Please design the post that holds up the front end of a linear module, 160 a year.

Datum: the module's centre line, on the deck. Two posts stand side by side, centred 70 mm either side of that line. A 2 mm seam between two deck plates runs under the outer post, 100 mm outboard of the line. Across their tops lies a steel pad, 220 wide and 80 deep, its underside 200 mm above the deck. A horizontal beam, 80 x 80, meets the rear of each post, its top level with the post's top. A spacer 60 long and 80 high joins the two posts, also level with the top.

A moving table passes 130 mm inboard of the centre line, so nothing may reach that far.

Each post carries about 0.6 kN downward. If the table runs into its end stop, up to 2.9 kN pushes the top along the module. The pad is machined once all is joined.

Square tube gives flat faces to weld the beam and the spacer to, and needs only two saw cuts and a vent hole. I take 80 x 80 x 4 mm S235, 200 mm long.

At 80 mm, two posts and the 60 mm spacer make exactly the pad's 220 mm width, and the inner face stays 20 mm clear of the passing table.

The end-stop case decides the strength. With no help from the beam, 2,900 N x 200 mm over a section modulus of about 28,000 mm³ gives 21 MPa at the foot, far below yield. The stiffness matters more, as the pad is a machined seat.

The post runs to full height, so the beam's front end is closed by its rear face. Deck and pad close the post itself, but under the outer post the deck's 2 mm seam must first be filled with weld and ground flush. A 4.5 mm hole in the rear face, 50 mm above the deck and below the beam, lets the air out in welding.

The part in build123d (millimetres):

```python
"""Trestle front post. The origin is the post's own middle, 100 mm above the deck and 70 mm beside the module's centre line; +y is the rear."""

from build123d import *

FRAME_WALL = 4
TRESTLE_W = 80
TRESTLE_H = 200
VENT_D = 4.5  # lets the air out of closed tubes in welding
UP = (0, 0, 1)
RIGHT = (1, 0, 0)
BACK = (0, 1, 0)
UNDER = (Align.CENTER, Align.CENTER, Align.MAX)


def facing(point, way):
    return Plane(point, z_dir=way).location


def holes(d, points, way, depth, mouth=0):
    """Holes in a face that looks along way; mouth is the diameter of a 90 degree chamfer or countersink. d may be the two together."""
    d, mouth = d if isinstance(d, tuple) else (d, mouth)
    with Locations([facing(point, way) for point in points]):
        Cylinder(d / 2, depth, align=UNDER, mode=Mode.SUBTRACT)
        if mouth:
            Cone(d / 2, mouth / 2, (mouth - d) / 2, align=UNDER, mode=Mode.SUBTRACT)


def along_x(section, xs, mode=Mode.ADD):
    extrude(Plane.YZ.offset(xs[0]) * section, xs[1] - xs[0], dir=RIGHT, mode=mode)


def along_y(section, ys, mode=Mode.ADD):
    extrude(Plane.XZ.offset(-ys[0]) * section, ys[1] - ys[0], dir=BACK, mode=mode)


def along_z(section, zs, mode=Mode.ADD):
    extrude(Plane.XY.offset(zs[0]) * section, zs[1] - zs[0], dir=UP, mode=mode)


def tube(size, axis, wall, *drillings):
    """EN 10219 tube about the origin, of that size in x, y and z. Each drilling goes through one wall: (diameter, way, spots on that face)."""
    k = "xyz".index(axis)
    across = [size[i] for i in range(3) if i != k]
    with BuildPart() as piece:
        with BuildSketch(mode=Mode.PRIVATE) as section:
            RectangleRounded(*across, 2 * wall)
            RectangleRounded(across[0] - 2 * wall, across[1] - 2 * wall, wall, mode=Mode.SUBTRACT)
        (along_x, along_y, along_z)[k](section.sketch, (-size[k] / 2, size[k] / 2))
        for d, way, spots in drillings:
            face = Vector(*(w * s / 2 for w, s in zip(way, size)))
            holes(d, [face + Vector(*(spot if isinstance(spot, tuple) else [spot * (i == k) for i in range(3)])) for spot in spots], way, wall + 1)
    return piece.part


result = tube((TRESTLE_W, TRESTLE_W, TRESTLE_H), 'z', FRAME_WALL, (VENT_D, BACK, [-TRESTLE_H / 4]))
```
